Your part hangs the pan drive of a camera gimbal under its damper plate, shields the drive, and gives pan its end stops. Datum: the drive's back face, heights upwards.

- The plate's underside is at +42. Four M3 screws run from it to threads in the drive's back, on a 14 × 24 mm rectangle.
- The drive is 36 mm across. Its fixed flange reaches down to -9.5; below that the outside turns, down to -27.
- There the pan arm begins. A 3 mm pin stands up from it to -23, 19.8 mm from the axis, and points forward at rest.
- Pan must stop 152° either way.
- Two cables come down the middle.

About 1.1 kg hangs from the drive, and it can push against a stop with 0.18 N m. Outdoors; 40 a year.

Nearly everything here is round about the pan axis, so I turn it from 6061-T6 tube, 68 mm long.

The upper part is a neck, 35 mm outside and 32 mm inside. The four long screws run inside that bore and clamp the housing between plate and drive, so it needs no threads. The cables share the space.

A 36.1 mm seat centres the drive's fixed flange against a shoulder. Below it the bore opens to 37.2 mm, which leaves 0.6 mm round the turning ring. The skirt is 40 mm outside and ends 1 mm above the pan arm.

The stop comes from the skirt itself. The mill cuts its edge back by 3.5 mm, up to -22.5, so the pin passes with 0.5 mm to spare, and leaves one tooth at the back. The tooth is 15.6 mm wide: 2 × (19.8 sin 152° - 1.5). Its flanks run straight fore and aft, so the lever is 19.8 cos 28° = 17.5 mm, and they meet the pin with 0.18 / 0.0175 = 10.3 N. A shallow groove runs round the outside.

The model, in build123d:

```python
"""Pan housing."""

import math
from functools import cache
from build123d import *

SHEET = 1.5
EQUIPMENT_DECK_Z = -61
PILLAR_LENGTH = 13
BALL_GAP = 16
UPPER_PLATE_Z = EQUIPMENT_DECK_Z - PILLAR_LENGTH - SHEET
LOWER_PLATE_Z = UPPER_PLATE_Z - BALL_GAP - SHEET
PAN_Z = -135
PAN_STOP = 152
STOP_PIN = (3, 10)
PAN_STOP_RADIUS = 19.8
SKIRT_RELIEF = 3.5
HOUSING_NECK, HOUSING_D, HOUSING_SHOULDER, HOUSING_BOTTOM = 35, 40, 11, -26  # from the pan drive's back
DRIVE_D = 36
DRIVE_FLANGE = 9.5


def outline(points):
    """A face through corners (x, y) or (x, y, radius)."""
    with BuildSketch(mode=Mode.PRIVATE) as face:
        Polygon(*[p[:2] for p in points], align=None)
        for x, y, radius in (p for p in points if len(p) > 2):
            fillet(face.vertices().sort_by_distance((x, y, 0))[0], radius)
    return face.sketch


def turn(points):
    """Revolves a section of (radius, height) corners about z."""
    revolve(Plane.XZ * outline(points), Axis.Z)


def sleeve(bore, outside, low, high):
    with BuildPart() as part:
        turn([(bore / 2, low), (outside / 2, low), (outside / 2, high), (bore / 2, high)])
    return part.part


HOUSING_TOP, HOUSING_GROOVE = LOWER_PLATE_Z - PAN_Z, (-1.5, 0, 0.6)  # from, to, deep
HOUSING_OUTSIDE = [(HOUSING_D / 2, HOUSING_BOTTOM, 0.8), (HOUSING_D / 2, HOUSING_SHOULDER, 1.5), (HOUSING_NECK / 2, HOUSING_SHOULDER), (HOUSING_NECK / 2, HOUSING_TOP)]
HOUSING_INSIDE = [(DRIVE_D / 2 + 0.6, HOUSING_BOTTOM), (DRIVE_D / 2 + 0.6, -DRIVE_FLANGE + 0.55), (DRIVE_D / 2 + 0.05, -DRIVE_FLANGE + 1.1), (DRIVE_D / 2 + 0.05, 0), (16, 0), (16, HOUSING_TOP)]


def pan_tooth():
    """What is left of the skirt's edge at the back: the pan arm's stop pin meets its flanks."""
    half = PAN_STOP_RADIUS * math.sin(math.radians(PAN_STOP)) - STOP_PIN[0] / 2
    return outline([(-half, 12), (half, 12), (half, HOUSING_D / 2 + 2), (-half, HOUSING_D / 2 + 2)])


@cache
def make_pan_housing():
    with BuildPart() as part:
        turn([(HOUSING_D / 2 - 1, HOUSING_BOTTOM), *HOUSING_OUTSIDE, *HOUSING_INSIDE[::-1]])
        add(sleeve(HOUSING_D - 2 * HOUSING_GROOVE[2], HOUSING_D + 2, *HOUSING_GROOVE[:2]), mode=Mode.SUBTRACT)
        with BuildSketch(Plane.XY.offset(HOUSING_BOTTOM)):
            Circle(HOUSING_D)
            add(pan_tooth(), mode=Mode.SUBTRACT)
        extrude(amount=SKIRT_RELIEF, mode=Mode.SUBTRACT)
    return part.part


result = make_pan_housing()
```
